Power and stop button on the top of a children's robot: the one that a child hits in a hurry. Take the top of the switch's key, at rest, as height 0.

- The switch closes after 0.25 mm with 3.5 N. Its body is 6 x 6 mm, and its board's surface lies at -5 mm.
- The switch must not take a child's full push.
- The head's roof has a 24.4 mm hole centred over the switch. Around it the roof's underside is at about +4.3 mm, its outside 2 mm higher.
- Two ribs under the roof have their inner faces 14.4 mm left and right of the middle.
- The button must not fall out, turn or hold the switch down.
- It should also work when it is pressed at its front or rear edge.
- Annual quantity 50,000, in black.

A wide cap on a small switch tips and can be pushed too hard, and the underside has to deal with both. A 3 mm post rests on the key. Two legs, 13.1 mm left and right, stop 0.5 mm above the board. The switch has closed after 0.25 mm, and the legs help only once a hard push has bent cap and board by as much again; whether the switch stands that is to be tested. The legs are as wide as the post, fore and aft. When the cap tips forward or back, all three pivot on one line and the key still goes down.

The price lies to the sides. A press 6 mm off toward a leg needs 3.5 x 13.1 / 7.1 = 6.5 N, and far more at the very edge.

The cap is 24 mm across and stands 8.1 mm over the key. A 1.4 mm flange traps it under the roof with at least 0.4 mm to spare, so the roof never holds the switch down. Wings on the flange reach to 14 mm between the ribs and keep it from turning. It is moulded in ABS and hollow, with a top 1.6 mm thick. A solid post would be 3.2 mm thick where it meets that top, twice the wall, and the top would sink over it. So the post has a hole from below, 6.5 mm deep, which narrows from 1.5 mm at its mouth to 1.4 mm at its end. That leaves the post a wall of 0.7 mm at the key and 0.9 mm at the top, under 0.6 of the top's own thickness.

CAD program (build123d, mm):

```python
"""Large button. The wings of its flange lie between two ribs of the shell, which keep it from turning."""

import math
from build123d import *

DRAFT = 1
RIB = 1.2
LARGE_D = 24
LARGE_TOP = 129.6
LARGE_FLANGE_Z = 125.4
LARGE_FLANGE_T = 1.4
KEY_Z, KEY_H, KEY_TRAVEL = 121.5, 5, 0.25  # the key's top over the table, its height over the board, and its travel; the part's own z = 0 is the key's top
BUTTON_STROKE = KEY_TRAVEL + 0.25  # every switch has closed before two legs of the cap stand on the board
KEY_POST_D = 3  # the caps' legs are no wider than this post, so that a cap that tips still closes its switch
KEY_POST_BORE = 1.4  # at its closed end; it cores the post, so that the top doesn't sink over it
LARGE_LEGS = 13.1
LARGE_WING_W = 11
BUTTON_JAW_X = 15
CUT = Mode.SUBTRACT
tan, sin, cos = (lambda a, f=f: f(math.radians(a)) for f in (math.tan, math.sin, math.cos))


def spot(axis, u, v, w):
    """The point w along an axis; u and v are the other two coordinates in the order x, y, z."""
    return Vector(*{"x": (w, u, v), "y": (u, w, v), "z": (u, v, w)}[axis])


def post(d, root, tip, at=((0, 0),), axis="z", draft=DRAFT, mode=Mode.ADD):
    """Round bosses or holes, d across at the tip and wider toward the root or mouth."""
    length = abs(tip - root)
    planes = [Plane(spot(axis, u, v, root), z_dir=spot(axis, 0, 0, tip - root)) for u, v in at]
    add([Solid.make_cone(d / 2 + length * tan(draft), d / 2, length, p) if draft else Solid.make_cylinder(d / 2, length, p) for p in planes], mode=mode)


def slab(us, vs, root, tip, axis="z", draft=DRAFT, mode=Mode.ADD):
    """A rib or pocket that spans us and vs at the tip and is wider toward the root or mouth."""
    (u0, u1), (v0, v1), more = sorted(us), sorted(vs), abs(tip - root) * tan(draft)
    a, b = ([spot(axis, u, v, w) for u, v in ((u0 - g, v0 - g), (u1 + g, v0 - g), (u1 + g, v1 + g), (u0 - g, v1 + g))] for w, g in ((root, more), (tip, 0)))
    sides = [a, b, *([a[k - 1], a[k], b[k], b[k - 1]] for k in range(4))]
    add(Solid(Shell([Face(Wire.make_polygon(corners)) for corners in sides])), mode=mode)


def about(middle, size):
    return middle - size / 2, middle + size / 2


def turned(profile, mode=Mode.ADD):
    """A body of revolution about z through the corners (r, z)."""
    add(Solid.revolve(Face(Wire.make_polygon([(r, 0, z) for r, z in profile])), 360, Axis.Z), mode=mode)


def button_legs(out, root, lean=0):
    for x in (-out, out):
        slab(about(x, RIB), about(0, KEY_POST_D), root - x * tan(lean), BUTTON_STROKE - KEY_H)


r, top, flange = LARGE_D / 2, LARGE_TOP - KEY_Z, LARGE_FLANGE_Z - KEY_Z
with BuildPart() as button:
    with BuildSketch(Plane.XY.offset(flange)):
        Circle(r + 1.3)
        RectangleRounded(2 * (BUTTON_JAW_X - 1), LARGE_WING_W, 1)
    extrude(amount=-LARGE_FLANGE_T)
    turned([(0, top), (r - 0.6, top), (r - 0.06, top - 0.5), (r, flange), (0, flange)])
    post(LARGE_D - 3, flange - LARGE_FLANGE_T, top - 1.6, mode=CUT)
    post(KEY_POST_D, top - 1, 0)
    post(KEY_POST_BORE, 0, top - 1.6, draft=0.5, mode=CUT)
    button_legs(LARGE_LEGS, flange - 0.5)

result = button.part
```
